This part turns the growth of two piezo stacks into the motion of a scanning platform in vacuum. Datum: centre of its outer face; u along, v up, depth inward.

- Output: pull the platform at least 0.1 mm outward from 15 to 40 °C, and follow it 0.1 mm along u with little drag.
- Stacks: two, 7 x 7 x 22 mm, growing 34 µm, each with a crowned cap 1.8 thick. They need at least 15 MPa of compression and see up to 1 kN.
- Springs: 97 N each at u ±14.5, between this part's fixed portion and the platform, on seats 10.4 across.
- Frame: ledge 1.5 deep, from u 26 to 40 at both ends; M2.5 screws at u ±33.5.
- Platform: face 17.5 deep; M2.5 screws at v ±5.3.
- Room: 80.5 x 18.5 at the face; behind the ledge 76.5 long, and 16.5 high beyond u 26. It is 17.5 deep out to u 24, 15.4 out to u 31, and 10.9 at the frame screws.
- Lug: part of the platform, above the room. Its M2.5 screw, at u 10.5 or -10.5 and 14 deep, may reach down to v 7.
- Tab: 22.3 x 5.5 x 1, let in flush across the middle of the outer face, with an M1.6 screw at u -8.4.
- Stack leads leave downward.
- 100 a year.

The stacks grow 34 µm and the platform needs 100, so two mirrored levers move one centre block, and their sideways arcs cancel. Arms of 3.7 and 28.7 mm give 7.8 before elastic losses, and turn each spring's 97 N into 15 MPa on a stack.

17-4PH suits the ceramic better than aluminium, which would drift about twice as far with temperature. Bar bought aged is milled from both faces, then wire-cut, so no heat treatment follows to distort the hinges.

Each hinge is 0.3 thick, 0.8 long and 16 high: 1 kN gives 208 MPa. A stroke of 0.14 mm turns it by 0.14 / 28.7 = 0.0049 rad, which adds about 180 in bending, and the load across it, 1000 x 3.7 / 28.7 = 129 N at that 1 kN, adds 129 x 0.4 / 0.24 = 215. Together that is about 600, against a yield near 860. The output leaves are 0.15 thick and buckle sideways at about 90 N. The springs load them with 97, which nearly cancels their drag along u.

The lip alone seats on the frame, as the feet end at 10.7, 0.2 short of the floor. Stacks enter from the inside through slots in the levers. A 2.4 mm hole beside each stack takes its leads.

The part in build123d (millimetres):

```python
"""Drive. Two fixed side plates, two levers behind them, and the centre block; its outer face is z = 0."""

from math import radians, tan
from build123d import *

EDGE = 0.3
POINT = tan(radians(31)) / 2  # length of a drill's point, in diameters
KERF, WIRE_R = 0.3, 0.13  # the shop's finest cut
LUG_AT = 10.5
DRIVE_L = 80
DRIVE_H = 18
DRIVE_R = 2.75
FOOT_U, BLOCK_V, SCREW_HOLE, HEAD_D, HEAD_DEPTH = 33.5, 5.3, 2.7, 6, 2.5
DIMPLE_U, DIMPLE_V, DIMPLE_D, DIMPLE_DEPTH = 38.2, (4.3, -6.2), 1.8, 0.3
SEAM_U, SEAM_DEPTH = 5.05, 1.2
TAB_L, TAB_H, TAB_R, TAB_T, TAB_PLAY, TAB_SCREW_U = 22.3, 5.5, 1.85, 1, 0.15, -8.4
TAB_RELIEF, TAB_RELIEF_L, TAB_RELIEF_H = 0.45, 13.4, 6.1  # the block moves under the tab
LIP_DEPTH, FOOT_DEPTH, ROOT_DEPTH, TIP_DEPTH, NOSE_DEPTH = 1.5, 10.7, 15.1, 17, 17.5
FOOT_L, ROOT_L, TIP_L, NOSE_W = 76, 62, 46.5, 4.4
FOOT_H = 16
SHOULDER_U = 25
SHOULDER_L = 2
SHOULDER_R = 5.5
LUG_ROOM_L, LUG_ROOM_H, LUG_ROOM_DEPTH = 4.5, 2.7, 12.2  # keeps the lever off a screw in the lug above it
STACK, STACK_L, ANCHOR_U, STACK_DEPTH, BOND = 7, 22, 4.7, 6.6, 0.02
CAP_T = 1.8
STACK_ROOM, ANCHOR_BAY, CAP_BAY, BAY_L, STACK_R = 7.6, 10.2, 9.2, 4.5, 1.55  # the room widens to a bay at each end
STACK_LEDGE, STACK_CLEAR, STACK_ENTRY = 2.5, 0.3, 0.15  # the fixed end of the stack lies on a ledge
SOLDER_AT = 2.3
EXIT_D, EXIT_DEPTH, EXIT_GROOVE, GROOVE_DEPTH = 2.4, 8.6, 3, 4.8
HINGE_T, HINGE_L, ARM_TOP = 0.3, 0.8, 0.7
LINK_T, LINK_FROM, LINK_TO = 0.15, 4.2, 14.5  # output leaf, so thin that its load cancels its side drag
SHORT_ARM, PIVOT_U = 3.7, 31.3  # lever ratio 7.8, net gain 4.1
LINK_U = NOSE_W / 2 + KERF + LINK_T / 2
STACK_U = ANCHOR_U + BOND
SOLDER_U = STACK_U + SOLDER_AT
CAP_U = STACK_U + STACK_L + BOND
ARM_U = CAP_U + CAP_T
PIVOT_DEPTH = STACK_DEPTH + SHORT_ARM
STACK_FLOOR = STACK_DEPTH - STACK / 2 - STACK_CLEAR
SEAT_DEPTH = STACK_DEPTH + STACK / 2 + STACK_CLEAR
SPLIT_DEPTH = SEAT_DEPTH + 2 * KERF  # the cut between side plate and lever
SPRING_U = 14.5
SEAT_D = 10.4
SEAT_ROOMS = [(11, SPLIT_DEPTH), (10.5, SEAT_DEPTH)]  # clear of the lever, located in the side plate
FLIP = Rot(180, 0, 0)
BOTH = (-1, 1)
STACK_ROOMS = [(end - start, width, (s * (start + end) / 2, 0), floor) for s in BOTH for start, end, width, floor in (
    (ANCHOR_U + STACK_LEDGE, ARM_U, STACK_ROOM, STACK_FLOOR),
    (ANCHOR_U, ANCHOR_U + BAY_L, ANCHOR_BAY, STACK_DEPTH - STACK / 2 - BOND),
    (ARM_U - BAY_L, ARM_U, CAP_BAY, STACK_FLOOR),
    (ARM_U - BAY_L, ARM_U + STACK_ENTRY, CAP_BAY, STACK_DEPTH + ARM_TOP))]
LUG_ROOMS = [(LUG_ROOM_L, 2 * LUG_ROOM_H, (s * LUG_AT, DRIVE_H / 2), LUG_ROOM_DEPTH) for s in BOTH]
EXITS = [(s * SOLDER_U, -DRIVE_H / 2) for s in BOTH]
FOOT_HOLES = [(s * FOOT_U, 0) for s in BOTH]
BLOCK_HOLES = [(0, s * BLOCK_V) for s in BOTH]
DIMPLES = [(s * DIMPLE_U, s * v) for s in BOTH for v in DIMPLE_V]
SPRINGS = [(s * SPRING_U, 0) for s in BOTH]


def drive_outlines():
    """Outline, as anticlockwise corners (u, v, radius), and depth of a drive's lip, feet, lever roots and lever tips."""
    def outline(length, narrow):
        quarter = [(length / 2, (FOOT_H if narrow else DRIVE_H) / 2, DRIVE_R)]
        quarter += [(SHOULDER_U, FOOT_H / 2, SHOULDER_R), (SHOULDER_U - SHOULDER_L, DRIVE_H / 2, 0)] * narrow
        half = [(u, -v, r) for u, v, r in reversed(quarter)] + quarter
        *corners, first = half + [(-u, -v, r) for u, v, r in half]
        return [first, *corners]

    return [(outline(DRIVE_L, False), LIP_DEPTH), (outline(FOOT_L, True), FOOT_DEPTH),
            (outline(ROOT_L, True), ROOT_DEPTH), (outline(TIP_L, False), TIP_DEPTH)]


def lever_cuts():
    """A drive's wire paths as (u, depth), and the gaps beside its hinges as (u, depth from, depth to)."""
    k = KERF / 2
    arm_face, arm_top, arm_back = ARM_U - k, STACK_DEPTH - ARM_TOP - k, PIVOT_U + HINGE_L / 2 - k
    inside, outside = LINK_U - LINK_T / 2 - k, LINK_U + LINK_T / 2 + k
    paths = [[(inside, NOSE_DEPTH + 1), (inside, LINK_FROM)],
             [(SEAM_U, -1), (SEAM_U, SEAM_DEPTH), (outside, LINK_FROM), (outside, LINK_TO)],
             [(outside, SPLIT_DEPTH), (SPRING_U + SEAT_D / 2, SPLIT_DEPTH), (arm_face - BAY_L, STACK_DEPTH + SHORT_ARM / 2),
              (arm_face, STACK_DEPTH + ARM_TOP + k), (arm_face, arm_top), (arm_back - ARM_TOP, arm_top),
              (arm_back, STACK_DEPTH), (arm_back, PIVOT_DEPTH - KERF)]]
    gaps = [(PIVOT_U, PIVOT_DEPTH - HINGE_T / 2 - KERF, PIVOT_DEPTH - HINGE_T / 2), (PIVOT_U, PIVOT_DEPTH + HINGE_T / 2, TIP_DEPTH)]
    return ([[(s * u, d) for u, d in path] for s in BOTH for path in paths],
            [(s * u, a, b) for s in BOTH for u, a, b in gaps])


def slots(paths, width):
    for path in paths:
        for a, b in zip(path, path[1:]):
            SlotCenterPoint((Vector(a) + Vector(b)) / 2, b, width)


def rod(d, length, mode=Mode.ADD):
    """A cylinder up from the origin, or down if its length is negative."""
    Cylinder(d / 2, abs(length), align=(Align.CENTER, Align.CENTER, Align.MIN if length > 0 else Align.MAX), mode=mode)


def holes(places, d, depth, point=False, mouth=0):
    down = (Align.CENTER, Align.CENTER, Align.MAX)
    with Locations(*places):
        rod(d, -depth, Mode.SUBTRACT)
        if mouth:
            Cone(d / 2, d / 2 + mouth, mouth, align=down, mode=Mode.SUBTRACT)
        if point:
            with Locations((0, 0, -depth)):
                Cone(0, d / 2, POINT * d, align=down, mode=Mode.SUBTRACT)


def from_above(points, z):
    return [Pos(x, y, z) for x, y in points]


def from_below(points, z=0):
    return [Pos(x, y, z) * FLIP for x, y in points]


def pocket(place, length, width, radius, depth):
    with BuildSketch(Plane(place)) as outline:
        RectangleRounded(length, width, radius)
    extrude(outline.sketch, -depth, mode=Mode.SUBTRACT)


paths, gaps = lever_cuts()
with BuildPart() as drive:
    for corners, depth in drive_outlines():
        with BuildSketch() as outline:
            Polygon(*[(u, v) for u, v, _ in corners], align=None)
            for u, v, radius in corners:
                if radius:
                    fillet(outline.vertices().sort_by_distance((u, v))[0], radius)
        extrude(amount=-depth)
    Box(NOSE_W, DRIVE_H, NOSE_DEPTH, align=(Align.CENTER, Align.CENTER, Align.MAX))

    # Outer face
    holes(from_above(FOOT_HOLES + BLOCK_HOLES, 0), SCREW_HOLE, NOSE_DEPTH)
    holes(from_above(FOOT_HOLES, 0), HEAD_D, HEAD_DEPTH, mouth=EDGE / 2)
    holes(from_above(BLOCK_HOLES, 0), HEAD_D, HEAD_DEPTH)
    holes(from_above(DIMPLES, 0), DIMPLE_D, DIMPLE_DEPTH)
    pocket(Pos(), TAB_L + 2 * TAB_PLAY, TAB_H + 2 * TAB_PLAY, TAB_R + TAB_PLAY, TAB_T)
    pocket(Pos(), TAB_RELIEF_L, TAB_RELIEF_H, TAB_R + TAB_PLAY, TAB_T + TAB_RELIEF)
    holes([Pos(TAB_SCREW_U, 0)], 1.6, STACK_DEPTH)

    # From the inside: rooms for stacks and lug screws, the leads' way out and the spring seats
    for length, width, at, floor in STACK_ROOMS + LUG_ROOMS:
        pocket(*from_below([at], -NOSE_DEPTH), length, width, STACK_R, NOSE_DEPTH - floor)
    holes([Location((*at, -EXIT_DEPTH), (90, 0, 0)) for at in EXITS], EXIT_D, DRIVE_H / 2)
    holes(from_below(EXITS, -NOSE_DEPTH), EXIT_GROOVE, NOSE_DEPTH - GROOVE_DEPTH)
    for d, floor in SEAT_ROOMS:
        holes(from_below(SPRINGS, -NOSE_DEPTH), d, NOSE_DEPTH - floor)

    # Wire cuts that free block, output leaves and levers
    with BuildSketch(Plane((0, 0, 0), (1, 0, 0), (0, 1, 0))):
        slots(paths, KERF)
        for u, near, far in gaps:
            with Locations((u, (near + far) / 2)):
                RectangleRounded(HINGE_L, far - near, WIRE_R)
    extrude(amount=DRIVE_H, both=True, mode=Mode.SUBTRACT)

result = drive.part
```
